- Job: seal a spray nozzle's spigot where it enters a water tank, and let it be pulled out again.
- Datum: outer face of the tank's wall.
- Tank: 9 mm hole in a 2.2 mm ABS wall, with a 0.3 mm lead-in outside.
- Nozzle: its flat back stands 1.6 mm off the wall. The spigot is 6 mm across, plain for its first 3.8 mm.
- Pressure: water at a few centimetres of head, or up to 2 kPa of vacuum in the tank.
- The nozzle is held by other parts, so no pull acts on the seal.
- Water with household glass cleaner, 5 to 40 °C; 60,000 a year.

With a radial gap of 1.5 mm between hole and spigot and almost no pressure, a soft sleeve is enough. Silicone resists the cleaner and keeps its spring for years, and it can be pressed in a simple two-part mould.

The sleeve is 1.8 mm thick, 0.15 mm oversize on each face, so it is squeezed by 17 % and seals on the tank and the spigot at once. It runs 3.6 mm in from the wall's face, past the wall's inner side.

A flange 13.3 mm across and 1.6 mm thick fills the space to the nozzle's back, and keeps the grommet from being pushed into the tank. The inner end tapers to 8.3 mm, less than the hole, so it starts by hand, and the bore has a 0.4 mm lead-in for the spigot. The mould parts at the flange, away from the sealing bands.

CAD program (CadQuery, mm):

```python
"""Nozzle grommet."""

import cadquery as cq

SPIGOT_D = 6
GROMMET_D, GROMMET_L, GROMMET_FLANGE, GROMMET_SQUEEZE = 9, 3.6, 1.6, 0.15


def make_nozzle_grommet():
    """Seals the upper nozzle's spigot in the tank's wall."""
    outer, inner = GROMMET_D / 2 + GROMMET_SQUEEZE, SPIGOT_D / 2 - GROMMET_SQUEEZE
    return (
        cq.Workplane("XZ")
        .polyline([
            (inner + 0.4, -GROMMET_FLANGE),
            (outer + 2, -GROMMET_FLANGE),
            (outer + 2, 0),
            (outer, 0),
            (outer, GROMMET_L - 0.6),
            (outer - 0.5, GROMMET_L),
            (inner, GROMMET_L),
            (inner, 0.4 - GROMMET_FLANGE),
        ])
        .close()
        .revolve(360, (0, 0), (0, 1))
    )


result = make_nozzle_grommet()
```
